One of two mirrored legs of a 300 mm outside caliper; 4,000 a year. Datum: joint axis, x outward from the centreline, y up, tips closed.

- Tip touches its twin at (0, −300). The leg swings out up to 31.6°.
- Joint: a roller on the axis, waist 4.95 mm, with 9 mm flanges 2.92 mm apart, shared with the other leg.
- Spring: a band 1.52 mm thick, with a slot 3.1 mm wide in its end, presses inward at (7.6, 1.9) with 290 N closed and 90 N open. It leaves the leg rising outward at about 31° and must not slip off.
- Swivel post: 4.47 mm pin at (5.65, −48), with a 7 mm shoulder on the front.
- Keep x below 40 mm free between y = −275 and −175, for a rim.
- Must enter a 4 mm groove.
- Loads: 480 N inward at the post with the tips met; 100 N squeeze at y = −84.
- Workshop dust and oil.

The roller's flanges settle the thickness: 2.9 mm, ground, for 0.02 mm of play. The width follows from the forced load. At the post hole a 9.3 mm bar sees 480 × 48 × 252/300 / 37 mm³ = 520 MPa, so I take 42CrMo4, hardened and tempered.

The outline is laser cut. It runs straight to y = −84, turns out 32°, and curves back to a tip of 0.4 mm radius, which leaves about 48 mm beside the centreline where the rim passes.

A cut edge is a poor bearing, so the 5 mm seat is milled and the 4.5 mm post hole reamed. The inner edge stands 1 mm off the centreline, which makes the seat 1.5 mm deep and lets the leg rock. Above it the horn slopes away at 38.5°, more than the 31.6° swing.

The spring's notch is 2.7 mm deep, with 0.4 mm root radii. Its upper flank slopes at 44° to clear the rising band. Between notch and seat 5.1 mm of steel remains.

The model, in FreeCAD:

```python
"""Leg."""

import FreeCAD as App
import Part
from FreeCAD import Vector
from math import atan2, cos, pi, radians, sin, tan

SIZE = 300
LEG_W = 9.3
LEG_T = 2.9
INNER = 1  # pivot to the inner edge of the shank
OUTER = INNER + LEG_W
SHANK = 84
KNEE_R, KNEE_ANGLE = 48, 32
OUTER_BOW = (83, 83, 53)  # straight arm, then radius and angle of the bow's first arc
INNER_BOW = (82, 83, 36)
TIP_R = 0.4
BEVEL = (4.5, 1.8)  # end of the tip's bevel, from the tip
HORN_H, HORN_ANGLE, HORN_R = 13, 38.5, 0.4
NOTCH_X, NOTCH_R = 7.6, 0.4
NOTCH_ROOT, NOTCH_MOUTH = (-0.1, 1.9), (-0.1, 4.5)
POST_AT = (INNER + LEG_W / 2, -48)
POST_HOLE = 4.5
SEAT_D = 5


def line(start, end):
    """A straight edge."""
    return Part.LineSegment(start, end).toShape()


def tangent_arc(start, heading, end):
    """An arc that leaves start at the given heading, in radians."""
    chord = end - start
    chord_angle = atan2(chord.y, chord.x)
    angle = (heading + chord_angle) / 2  # from start to the middle of the arc
    reach = chord.Length / (2 * cos((chord_angle - heading) / 2))
    middle = start + Vector(cos(angle), sin(angle), 0) * reach
    return Part.Arc(start, middle, end).toShape()


def leg_edge(start, x, knee_r, bow, end):
    """One edge down the shank to the tip: knee, arm and the two arcs of the bow."""
    arm_l, bow_r, bow_angle = bow
    knee = radians(KNEE_ANGLE)
    a0 = radians(KNEE_ANGLE - 90)  # heading of the arm
    a1 = a0 - radians(bow_angle)  # heading at the end of the bow's first arc
    knee_start = Vector(x, -SHANK, 0)
    knee_end = knee_start + Vector(knee_r * (1 - cos(knee)), -knee_r * sin(knee), 0)
    arm_end = knee_end + Vector(cos(a0), sin(a0), 0) * arm_l
    bow_mid = arm_end + Vector(bow_r * (sin(a0) - sin(a1)), bow_r * (cos(a1) - cos(a0)), 0)
    return [
        line(start, knee_start),
        tangent_arc(knee_start, -pi / 2, knee_end),
        line(knee_end, arm_end),
        tangent_arc(arm_end, a0, bow_mid),
        tangent_arc(bow_mid, a1, end),
    ]


def leg_outline():
    """The flat shape of a leg, without its seat and hole."""
    heel, toe = Vector(TIP_R, -SIZE - TIP_R, 0), Vector(TIP_R, TIP_R - SIZE, 0)
    bevel = Vector(BEVEL[0], BEVEL[1] - SIZE, 0)
    slope_y = HORN_H - LEG_W / tan(radians(HORN_ANGLE))
    points = [
        Vector(INNER, slope_y, 0),
        Vector(OUTER, HORN_H, 0),
        Vector(OUTER, NOTCH_MOUTH[1], 0),
        Vector(NOTCH_X, NOTCH_ROOT[1], 0),
        Vector(NOTCH_X, NOTCH_ROOT[0], 0),
        Vector(OUTER, NOTCH_MOUTH[0], 0),
    ]
    edges = [line(a, b) for a, b in zip(points, points[1:])]
    edges += leg_edge(points[-1], OUTER, KNEE_R, OUTER_BOW, heel)
    edges += [Part.Arc(heel, Vector(0, -SIZE, 0), toe).toShape(), line(toe, bevel)]
    edges += reversed(leg_edge(points[0], INNER, KNEE_R + LEG_W, INNER_BOW, bevel))
    return Part.Wire(edges)


def upright_edges(shape):
    """The edges that run through the thickness of the leg."""
    return [e for e in shape.Edges if abs(e.CenterOfMass.z) < 0.01]


leg = Part.Face(leg_outline()).extrude(Vector(0, 0, LEG_T))
leg.translate(Vector(0, 0, -LEG_T / 2))
horn = max(upright_edges(leg), key=lambda e: e.CenterOfMass.y)
leg = leg.makeFillet(HORN_R, [horn])
notch = [e for e in upright_edges(leg) if abs(e.CenterOfMass.x - NOTCH_X) < 0.01]
leg = leg.makeFillet(NOTCH_R, notch)

seat = Part.makeCylinder(SEAT_D / 2, LEG_T, Vector(0, 0, -LEG_T / 2))  # seat for the roller
post_hole = Part.makeCylinder(POST_HOLE / 2, LEG_T, Vector(*POST_AT, -LEG_T / 2))
leg = leg.cut(seat).cut(post_hole)

result = leg
Part.show(result)
```
